A toy robot has a lit strip across its belly. This piece is the window that glows.

- Two 3 mm lamps, one white in the middle and one red 6.5 mm to its side, end about 1.5 mm behind it. The strip should glow without showing the lamps as sharp points.
- It shows through a round-ended opening of 26.5 x 4.3 mm in a panel 1.4 mm thick. The opening's front edge is bevelled by 0.6 mm.
- Behind the panel's back face lies a round-ended pocket of 28.4 x 6.2 mm, 1.15 mm deep. In its floor is a light hole of 25.6 x 3.4 mm.
- All these outlines are as seen from the front. The panel leans back 13 degrees.
- It may stand up to 0.5 mm proud of the panel.
- Children will push and pick at it; it must not come out either way.
- 200,000 a year.

The piece has to spread light and stay put under fingers. Milky polycarbonate does the first and is tough enough for the second. It is injection moulded.

The visible bar is 26 x 3.8 mm at its foot, which leaves 0.25 to 0.3 mm all round in the opening, behind its bevel. It stands 0.2 mm proud of the panel, with its front edge rounded to 0.6 mm so that a nail finds no corner.

A flange of 28.2 x 6.0 mm and 1.1 mm thick lies in the pocket with 0.05 mm of play in depth. The panel stops it from coming out, and the ledge round the light hole stops it from going in, so it needs no glue or screw.

The sides run straight from front to back instead of square to the leaning face, because those of the opening and the pocket do too. A square flange would shift 0.25 mm over its thickness, and the pocket leaves only 0.1 mm. The tool can open along that line with no undercut. Sides with no draft would scrape along the steel as the piece leaves the tool, so they have 1 degree, narrowing toward the front, which takes about 0.04 mm off each side of the bar at its front. The bar is 2.7 mm thick in all, which gives the milky material depth to scatter the two lamps.

The part in CadQuery (millimetres):

```python
"""Light bar, drawn in its place in the robot: x runs across, z up, and the front looks along -y.

Depths count inward from the chest's face. The panel's front stands 0.3 mm out from that face, and its back lies BELLY_SUNK under it.
"""

import math
import cadquery as cq

BAR_DRAFT = 1  # degrees; the sides narrow toward the front
CHEST_LEAN, CHEST_AT = 13, (-28.8, 47.3)
BELLY_SUNK = 1.1
BAR_W = 26
BAR_H = 3.8
BAR_Z = 34.2
BAR_FLANGE = 1.1


def cos(angle):
    return math.cos(math.radians(angle))


def tan(angle):
    return math.tan(math.radians(angle))


def chest_y(z, depth=0.0):
    return CHEST_AT[0] + (z - CHEST_AT[1]) * tan(CHEST_LEAN) + depth / cos(CHEST_LEAN)


def layer(width, height, outer, inner):
    """A slot drawn along y between two depths under the chest."""
    middle = chest_y(BAR_Z, inner)
    taper = 2 * 6 * tan(BAR_DRAFT)
    slab = (
        cq.Workplane("YZ")
        .polyline([(chest_y(0, outer), 0), (chest_y(0, inner), 0), (chest_y(80, inner), 80), (chest_y(80, outer), 80)])
        .close()
        .extrude(30, both=True)
    )
    return (
        cq.Workplane("XZ", origin=(0, middle + 6, BAR_Z))
        .slot2D(width + taper, height + taper)
        .workplane(offset=18)
        .slot2D(width - 2 * taper, height - 2 * taper)
        .loft(ruled=True)
        .intersect(slab)
    )


bar = layer(BAR_W, BAR_H, -0.5, BELLY_SUNK + 0.5).faces("<Y").edges().fillet(0.6)
flange = layer(BAR_W + 2 * BAR_FLANGE, BAR_H + 2 * BAR_FLANGE, BELLY_SUNK, BELLY_SUNK + BAR_FLANGE)

result = bar.union(flange)
```
